On a robot's lifting platform a small pinion drives a large toothed ring, close to where hands may reach in. Design the guard for this mesh; 300 are needed a year.

Datum: the pinion's axis, on the platform's top face.

- Pinion: 50 mm across its tips, from 5 to 37 mm high.
- Ring: 325 mm across its tips, its axis 182.5 mm away. Its teeth stand from 11 to 36 mm high; within a 155 mm radius its body comes down to 9 mm.
- The turntable's plate turns overhead at 40 mm.
- On the side away from the ring, two metal flags on that plate pass 32 mm from the pinion's axis, from 30 mm upward.
- Four M5 screw heads, 8.5 mm across and 5 mm high, stand on the platform 34 mm from the pinion's axis: toward the ring, away from it and to both sides, within 2°.
- No gap wider than 4 mm may lead into the mesh from either side.
- The guard moves with the platform and must come off with a hand tool.
- Load: a hand leaning on it. Grease and dust.

The guard has to wrap the pinion and end right beside the ring's teeth on both sides. That gives a round wall with two slanting, curved edges, awkward to bend from sheet. For 300 a year a mould isn't worth it, and printed in PA12 powder the wall would be too soft (see the end). So the guard is milled from aluminium 6061.

The wall is 2.5 mm thick and 58 mm across outside. Inside, it clears the pinion's tips by 1.5 mm; outside, it clears the flags by 3 mm and the screw heads by 0.75 mm. It is 37 mm high, level with the pinion and 3 mm under the turning plate.

From 7.5 mm above the platform upward, the side toward the ring is cut away along a 165 mm radius about the ring's axis. Both edges then follow the ring 2.5 mm from its tips, too narrow for a finger at either nip.

Below the cut the wall stays whole all round. Without this low wall, a way 11 mm high would lead under the ring's teeth into the mesh, where 4 mm is allowed. The low wall narrows it to 3.5 mm and clears the ring's body by 1.5 mm.

Two ears, 3 mm thick with 4.5 mm holes, point away from the ring, where an M4 screw can be reached. They lie flat under the flags' path. The cutter may leave radii of up to 3 mm in the corners beside them, where nothing is in the way.

The load sets the material. From ear to free edge the wall is a bow of 88° at a radius of 27.75 mm, which in PA12 (1,700 MPa) would give 0.2 mm per newton at its edge. About 8 N would push it onto the pinion, and a hand leans with 100 N or so. In aluminium (69,000 MPa) 100 N bend the edge 0.5 mm, a third of its gap to the pinion, even without the low wall's help.

Since the low wall reaches under the ring's body, the guard comes off after the turntable's plate and the ring, still with hand tools.

The model, in CadQuery:

```python
"""Pinion hood, milled from aluminium 6061. Stands round the turn pinion and shuts both nips of the mesh, beside the ring's teeth
and below them"""

import math
import cadquery as cq

TURN_MODULE = 2.5
RING_TEETH = 128
TURN_TEETH = 18
TURN_ANGLE = 157
TURN_PINION_Z = 200
TURN_PINION_W = 32
HOOD_R, HOOD_T, HOOD_GAP, HOOD_EAR_R, HOOD_EAR_T = 29, 2.5, 2.5, 36, 3  # guard round the turn pinion
HOOD_LOW_H = 7.5  # up to here its wall is whole, and passes under the ring
LIFT_PLATE_Z = 175
LIFT_PLATE_T = 20
TURN_R = TURN_MODULE * (RING_TEETH + TURN_TEETH) / 2
LIFT_PLATE_TOP = LIFT_PLATE_Z + LIFT_PLATE_T
HOOD_H = TURN_PINION_Z + TURN_PINION_W - LIFT_PLATE_TOP
CLEARANCE = {3: 3.4, 4: 4.5, 5: 5.5, 6: 6.6, 8: 9}  # ISO 273, medium


def polar(r, angle):
    return r * math.cos(math.radians(angle)), r * math.sin(math.radians(angle))


EAR_ANGLES = [TURN_ANGLE + side * 45 for side in (1, -1)]
HOOD_PATTERN = [polar(HOOD_EAR_R, angle) for angle in EAR_ANGLES]

hood = cq.Workplane("XY").circle(HOOD_R).extrude(HOOD_H)
for angle in EAR_ANGLES:
    ear = (
        cq.Workplane("XY")
        .center(*polar(HOOD_EAR_R / 2, angle))
        .slot2D(HOOD_EAR_R + 11, 11, angle)
        .extrude(HOOD_EAR_T)
    )
    hood = hood.union(ear)

bore = cq.Workplane("XY").circle(HOOD_R - HOOD_T).extrude(HOOD_H)
ring_room = (  # room for the ring, above the low wall
    cq.Workplane("XY", origin=(*polar(-TURN_R, TURN_ANGLE), HOOD_LOW_H))
    .circle(TURN_MODULE * (RING_TEETH + 2) / 2 + HOOD_GAP)
    .extrude(TURN_PINION_W)
)
ear_holes = cq.Workplane("XY").pushPoints(HOOD_PATTERN).circle(CLEARANCE[4] / 2).extrude(HOOD_EAR_T)

result = hood.cut(bore).cut(ring_room).cut(ear_holes)
```
